A toy robot steers itself in reverse because its front wheel's axle can swing by 30° about one end, while the other end rolls along the roof of a slot and stops at the slot's ends. Counted from the swing centre, which is the middle of a round-bottomed socket 2.8 mm across with its mouth 0.6 mm away, the wheel's middle is at 3.2 mm with a hub 2.4 mm long that is bored to suit, the slot's roof begins at 5.15 mm, and the slot, 1.7 mm high, leaves room out to 7.25 mm. The wheel turns with the axle and normally carries 0.13 N, but a hard press on the robot's head can put about 70 N on it; 200,000 axles are needed a year.

The axle must spin and swing at the same end, so that end is a ball. At 2.6 mm it has 0.2 mm of play in the socket and runs free as headed and plated, without grinding. Cold heading forms the ball on the end of a wire, which suits steel and this volume.

A 1.8 mm neck follows. It passes the socket's mouth at the full 30°, and its end, 2 mm from the centre, is the shoulder that the wheel is pressed against. The shank is 1.5 mm, knurled under the wheel so that both turn together.

It ends at 7.1 mm with a 0.3 mm chamfer, so it has nearly the whole roof to roll on. The worst bending is at the wheel: 70 N × 3.2 × 3.6 / 6.8 = 119 N mm, or about 360 MPa in a 1.5 mm shank. Plastic would break there; for the steel it is near the limit and is to be tested.

The model, in FreeCAD:

```python
"""Swing axle. It turns with the front wheel, which is pressed on its knurl; the knurl is not drawn."""

import math
import FreeCAD as App
import Part
from FreeCAD import Vector

LEAD_IN = 0.3
CASTER_HUB = 1.2
BALL_X = -3.2
BALL_D = 2.6
SWING_NECK_D = 1.8
SWING_D = 1.5
SWING_REACH = 7.1


def swing_axle_shank():
    """(radius, height) from the ball's neck to the tip; z = 0 is the ball's centre."""
    neck, r, shoulder = SWING_NECK_D / 2, SWING_D / 2, -BALL_X - CASTER_HUB
    return [(neck, math.sqrt((BALL_D / 2) ** 2 - neck ** 2)), (neck, shoulder), (r, shoulder), (r, SWING_REACH - LEAD_IN), (r - LEAD_IN, SWING_REACH), (0, SWING_REACH)]


points = [Vector(r, 0, z) for r, z in swing_axle_shank()]
bottom = Vector(0, 0, -BALL_D / 2)
shank = Part.makePolygon(points + [bottom])
ball = Part.Arc(bottom, Vector(BALL_D / 2, 0, 0), points[0]).toShape()
profile = Part.Face(Part.Wire(shank.Edges + [ball]))
axle = profile.revolve(Vector(0, 0, 0), Vector(0, 0, 1), 360)

result = axle
Part.show(result)
```
